The saddle joins one end of a gantry beam to its rail carriages and its linear motor. Datum: the rail's centreline is x = 0, the beam's middle y = 0, the carriages' tops z = 0.

- Two carriages at y = -60 and y = 130, each with four M6 threads on a 35 mm square.
- Motor coil, top at z = 0, middle at x = 74, y = 35; M5 threads 50 x 200 mm apart. Its magnets pull it down with 1,900 N across a 0.5 mm air gap.
- Read head at x = 130, y = 90, with two M3 threads at y = 81 and 99; its lead leaves upward at its middle, and the coil's at x = 74, y = -68.
- Beam, sole at z = 20, from the saddle's inner edge to x = 89 and y = -45 to y = 45; M8 holes at x = 29 and 74, y = ±28. It must sit square without adjusting.
- A stop block on two M8 screws at x = 55, y = 149 and 168, whose hook bears on the saddle's end at y = 180, and a cable bracket on two M4 at x = 119, y = -27 and -3.

A shock absorber's 6 mm plunger strikes the end toward -y with 5 kN, at x = 74, z = 10. Stay within x = -30 to 148 and y = -115 to 185. 120 a year.

Carriages and coil share one plane, so the underside is simply flat, and that flatness keeps the air gap. The piece is milled from 6061 plate, which keeps the moving mass low, and anodised. It measures 170 x 290 mm.

It is 22 mm thick, with a seat 2 mm deep milled across it for the beam. The seat's flank at y = 45 squares the beam; the other side has 6 mm to spare, so the foot drops in.

The magnets pull 74 mm from the rail. As a cantilever 20 mm thick and 290 mm wide, the plate gives 1900 x 74³/(3 x 69,000 x 193,000) = 0.02 mm, little against a gap of 0.5 mm.

The plunger presses with 5,000/28 = 177 MPa, below the alloy's yield of about 276 MPa. Screws for carriages, coil and read head go in from above with sunk heads; those for beam, stop block and bracket find threads in the plate. Holes of 16 and 8 mm let the leads up.

The part in FreeCAD (millimetres):

```python
"""Right saddle. Carries the cable bracket.

Drawn in the machine's place: the rail's centreline is x = 526 and the carriages' tops are z = 1040; y is the brief's.
"""

import FreeCAD as App
import Part
from FreeCAD import Vector

UP = Vector(0, 0, 1)
PITCH = {3: 0.5, 4: 0.7, 5: 0.8, 6: 1, 8: 1.25, 10: 1.5, 16: 2, 20: 2.5, 30: 3.5}
CLEARANCE = {3: 3.4, 4: 4.5, 5: 5.5, 6: 6.6, 8: 9, 10: 11, 16: 17.5}
CAP_HEAD = {3: (5.5, 2.5), 4: (7, 3), 5: (8.5, 4), 6: (10, 5), 8: (13, 6), 10: (16, 8), 16: (24, 14)}  # across, key


class Screws:
    """A set of like screws: the heads bear at seats and face out, grip is what they clamp, sink the counterbore's depth."""

    def __init__(self, d, length, grip, out, seats, sink=0):
        self.d = d
        self.length = length
        self.grip = grip
        self.out = out
        self.seats = seats
        self.sink = sink


def about(half, middle=0):
    return (middle - half, middle + half)


def mid(span):
    return (span[0] + span[1]) / 2


def row(count, pitch, middle=0):
    return [middle + (k - (count - 1) / 2) * pitch for k in range(count)]


def grid(xs, ys, zs):
    xs, ys, zs = (v if isinstance(v, (list, tuple)) else [v] for v in (xs, ys, zs))
    return [Vector(x, y, z) for x in xs for y in ys for z in zs]


def repeated(screws, offsets):
    seats = [p + o for o in offsets for p in screws.seats]
    return Screws(screws.d, screws.length, screws.grip, screws.out, seats, screws.sink)


BRIDGE_TOP = 1000
GUIDE_25_HOLES = 35
MOTOR_H = 40
COIL_HOLES = 50
Y_RAIL_X = 526
Y_MOTOR_X = 600
Y_SCALE_X = 656
Y_COIL_ROWS = row(2, 200)
SEAT = 2  # depth of a milled seat whose flank locates what is screwed into it
SADDLE_X, SADDLE_Y, SADDLE_Z = (498, 668), (-110, 180), (BRIDGE_TOP + MOTOR_H, BRIDGE_TOP + MOTOR_H + 20)
Y_CARRIAGES, Y_READ_Y = about(95, mid(SADDLE_Y)), 90
RAM_Z = (SADDLE_Z[0] + 10, SADDLE_Z[1] + 32)
RAM_OFFSET = 17
BEAM_Y = 45
BEAM_Z = (SADDLE_Z[1], 1220)
BEAM_FOOT_T = 20
BEAM_SEAT_Y = (-BEAM_Y - 6, BEAM_Y)
SPOT_FACE = 2
Y_COIL_LEAD, Y_READ_LEAD = (Y_MOTOR_X, -68, SADDLE_Z[0]), (Y_SCALE_X, Y_READ_Y, SADDLE_Z[0])
SADDLE_WAYS = {Y_COIL_LEAD: 16, Y_READ_LEAD: 8}
CHAIN_END = 30
BRACKET_T = 3
Y_CARRIAGE_SCREWS = Screws(6, 20, 13, UP, [p for y in Y_CARRIAGES for p in grid(row(2, GUIDE_25_HOLES, Y_RAIL_X), row(2, GUIDE_25_HOLES, y), SADDLE_Z[0] + 13)], 7 + SEAT)
Y_COIL_SCREWS = Screws(5, 20, 14, UP, grid(row(2, COIL_HOLES, Y_MOTOR_X), [mid(SADDLE_Y) + y for y in Y_COIL_ROWS], SADDLE_Z[0] + 14), 6 + SEAT)
Y_READ_SCREWS = Screws(3, 20, 15, UP, grid(Y_SCALE_X, about(9, Y_READ_Y), SADDLE_Z[0] + 15), 5 + SEAT)
BEAM_SCREWS = Screws(8, 35, BEAM_FOOT_T, UP, grid((555, 600), about(28), BEAM_Z[0] + BEAM_FOOT_T), SPOT_FACE)
Y_BRACKET_SCREWS = Screws(4, 10, BRACKET_T, UP, grid(645, about(12, -CHAIN_END / 2), SADDLE_Z[1] + BRACKET_T))
RAM_SCREWS = Screws(8, 35, 20, UP, grid(-RAM_OFFSET - 2, (149, 168), RAM_Z[1] - 10), 10)


def block(x, y, z):
    return Part.makeBox(x[1] - x[0], y[1] - y[0], z[1] - z[0], Vector(x[0], y[0], z[0]))


def drill(part, places, way, d, depth):
    return part.cut([Part.makeCylinder(d / 2, depth, Vector(p), way) for p in places])


def under(screws, depth):
    return [p - screws.out * depth for p in screws.seats]


def clear(part, *sets):
    """Clearance holes and counterbores for screws that pass through the part."""
    for s in sets:
        part = drill(part, under(s, s.grip), s.out, CLEARANCE[s.d], s.grip)
        if s.sink:
            part = drill(part, s.seats, s.out, CAP_HEAD[s.d][0] + 1, s.sink)
    return part


def tap(part, *sets):
    """Tapped holes: the thread runs 1.5 pitches past the screw's tip, and the core hole 2 more."""
    for s in sets:
        pitch, way = PITCH[s.d], s.out * -1
        part = drill(part, under(s, s.grip), way, s.d, s.length - s.grip + 1.5 * pitch)
        part = drill(part, under(s, s.grip), way, round(s.d - pitch, 1), s.length - s.grip + 3.5 * pitch)
    return part


def tap_through(part, thickness, *sets):
    for s in sets:
        part = drill(part, under(s, s.grip), s.out * -1, s.d, thickness)
    return part


def plain_saddle():
    top = SADDLE_Z[1] + SEAT
    saddle = block(SADDLE_X, SADDLE_Y, (SADDLE_Z[0], top))
    saddle = saddle.makeFillet(6, [e for e in saddle.Edges if e.BoundBox.ZLength > 1])
    saddle = saddle.cut(block(SADDLE_X, BEAM_SEAT_Y, (SADDLE_Z[1], top)))
    for place, d in SADDLE_WAYS.items():
        saddle = drill(saddle, [place], UP, d, top - SADDLE_Z[0])
    saddle = clear(saddle, Y_CARRIAGE_SCREWS, Y_COIL_SCREWS, Y_READ_SCREWS)
    return tap_through(saddle, SADDLE_Z[1] - SADDLE_Z[0], BEAM_SCREWS)


def ram_screws(side):
    return repeated(RAM_SCREWS, grid(side * Y_MOTOR_X, 0, 0))


saddle = plain_saddle()
saddle = tap(saddle, Y_BRACKET_SCREWS)
saddle = tap_through(saddle, SADDLE_Z[1] + SEAT - SADDLE_Z[0], ram_screws(1))

result = saddle.removeSplitter()
Part.show(result)
```
